Four supports hold the plate stage of a bench instrument above its sheet-metal floor, leaving room underneath for a motor and optics.

- Floor and stage plate are parallel, with 70 mm between their faces.
- The supports stand at the corners of a rectangle 430 x 422 mm.
- An M5 screw comes through the floor and another through the stage plate, both on the support's axis. Each reaches 8 mm past the face.
- The four together carry less than the instrument's 35 kg, and a sideways push of up to 41 N from the stage's belt drive. For transport by van, assume 5 g sideways.
- Room air, 15 to 35 °C.
- 1,600 are needed a year.

The part is a spacer that sets one distance and takes a screw at each end. A round post turned from 6061-T6 bar gives both end faces and both threads on one axis. It is 70 mm long and 10 mm in diameter, and left bare.

In use the load is small. A quarter of 35 kg is 86 N, or 1.5 MPa on the ring left round an M5 thread. A quarter of the 41 N side push, taken as if the post stood free, gives 10.3 x 70 = 720 N mm. On a 10 mm section with a 5 mm hole that is 720/92 = 8 MPa. At 5 g a post takes up to 35 x 49/4 = 429 N; with both ends held flat that is 429 x 35/92 = 163 MPa. Whether the screws hold them so is to be tested.

The M5 threads are 12 mm deep, so a screw that enters 8 mm clamps before it reaches the end of the thread. The core holes run on to 14.4 mm to give the tap room. Both ends have 0.5 mm chamfers.

CAD program (CadQuery, mm):

```python
"""Low post."""

import cadquery as cq

TB = 2
PITCH = {3: 0.5, 4: 0.7, 5: 0.8, 8: 1, 20: 1}
FLOOR = 18
STAGE = 98
SLAB = 8
POST_D = 10
POST_THREAD = (5, 12)


def tap(body, face, m, depth):
    """A blind thread, with its core drilled three pitches deeper."""
    return (
        body.faces(face)
        .workplane(origin=(0, 0, 0))
        .hole(m, depth)
        .faces(face)
        .workplane(origin=(0, 0, 0))
        .hole(m - PITCH[m], depth + 3 * PITCH[m])
    )


length = STAGE - SLAB - FLOOR - TB

post = (
    cq.Workplane("XY")
    .circle(POST_D / 2)
    .extrude(length)
    .edges("%CIRCLE")
    .chamfer(0.5)
)
for face in ("<Z", ">Z"):
    post = tap(post, face, *POST_THREAD)

result = post
```
